Road wheels of a tracked robot run on fixed axles, each held in the end of a sprung aluminium arm. I need that axle: eight per robot, 960 a year.

Positions are from the arm's outer face, outward positive. The arm is 20 mm thick with a reamed 16 mm hole. Behind it goes an M16 lock nut, 19.6 mm high. The wheel turns on two bearings of 20 mm bore with a spacer between them; their inner rings form a stack from 37 to 83 mm. A washer, 17 mm bore and 2.5 mm thick, and a second M16 lock nut clamp that stack. The wheel's inner edge comes to 15 mm from the arm.

Worst load: 1,050 N upward at 60 mm, when the water cannon fires steeply. The lock nuts are stiff to turn, so the axle must be held while they are run on. It works in mud and water.

Held at one end, the axle is bent by 1,050 N × 60 mm = 63 N·m at the arm. A 27 mm collar takes this on the arm's face and the rear nut keeps it seated. The collar's own stress is 33 MPa. At the bearing shoulder 24 N·m is left, 31 MPa in the 20 mm seat.

C45 is ample for that and turns well; zinc plating protects it.

A 15.97 mm shank fits the reamed hole. It stops 6 mm short of the arm's back, where the thread's relief begins, so the nut always pulls on the arm. The seat is 19.98 mm, which lets the standing inner rings slide on by hand. It ends 0.5 mm inside the stack, and a 16.9 mm land centres the washer.

Both nuts lock by friction, so the collar has flats 24 mm across, from 2 to 14 mm. A thin spanner fits there between arm and wheel.

The part in CadQuery (millimetres):

```python
"""Wheel axle. z is from the arm's outer face."""

import math
import cadquery as cq

TRACK_X = 342
WEB = 23
ARM_X = 272
ARM_T = 20
COARSE = {3: 0.5, 4: 0.7, 5: 0.8, 6: 1, 8: 1.25, 10: 1.5, 12: 1.75, 16: 2, 20: 2.5}
WASHERS = {5: (5.3, 15, 1.2), 16: (17, 28, 2.5), 20: (21, 34, 3)}  # ISO 7093 for M5; the others ISO 7092, which bear on an inner ring only
SLIP = 0.02  # comes off a shaft in a standing bearing ring or a keyed hub


def half(*corners):
    """The half section of a turned piece, on XZ, from corners (diameter, z) or (diameter, z, chamfer)."""
    points, broken = [cq.Vector(c[0] / 2, c[1]) for c in corners], []
    for k, (p, corner) in enumerate(zip(points, corners)):
        sides = (points[k - 1], points[(k + 1) % len(points)])
        broken += [p + (q - p).normalized() * corner[2] for q in sides] if corner[2:] else [p]
    return cq.Workplane("XZ").polyline([(p.x, p.y) for p in broken]).close()


def spanner_flats(across, z, width):
    return (
        cq.Workplane("XY", origin=(0, 0, z))
        .pushPoints([(s * (across + 5) / 2, 0) for s in (-1, 1)])
        .box(5, 40, width)
    )


def stud_end(d, shoulder, end):
    """Corners of a threaded end with its relief, from the shoulder to the axis."""
    way, p = math.copysign(1, end - shoulder), COARSE[d]
    return [(d - 1.5 * p, shoulder), (d - 1.5 * p, shoulder + way * 2 * p), (d, shoulder + way * 2 * p), (d, end, 0.7 * p), (0, end)]


def washer_end(d, shoulder, end):
    """A threaded end behind a land that centres its washer."""
    bore, _, t = WASHERS[d]
    return [(bore - 0.1, shoulder), (bore - 0.1, shoulder + t), *stud_end(d, shoulder + t, end)]


WHEEL_FLATS = (24, 8, 12)

seat = TRACK_X - WEB - ARM_X - ARM_T / 2
end = seat + 2 * WEB - 0.5
axle = (
    half(
        *stud_end(16, 6 - ARM_T, -ARM_T - 22)[::-1],
        (15.97, 6 - ARM_T),
        (15.97, 0),
        (27, 0, 0.5),
        (27, seat, 0.5),
        (20 - SLIP, seat),
        (20 - SLIP, end, 0.8),
        *washer_end(16, end, end + 24.5),
    )
    .revolve(360, (0, 0), (0, 1))
    .cut(spanner_flats(*WHEEL_FLATS))
)

result = axle
```
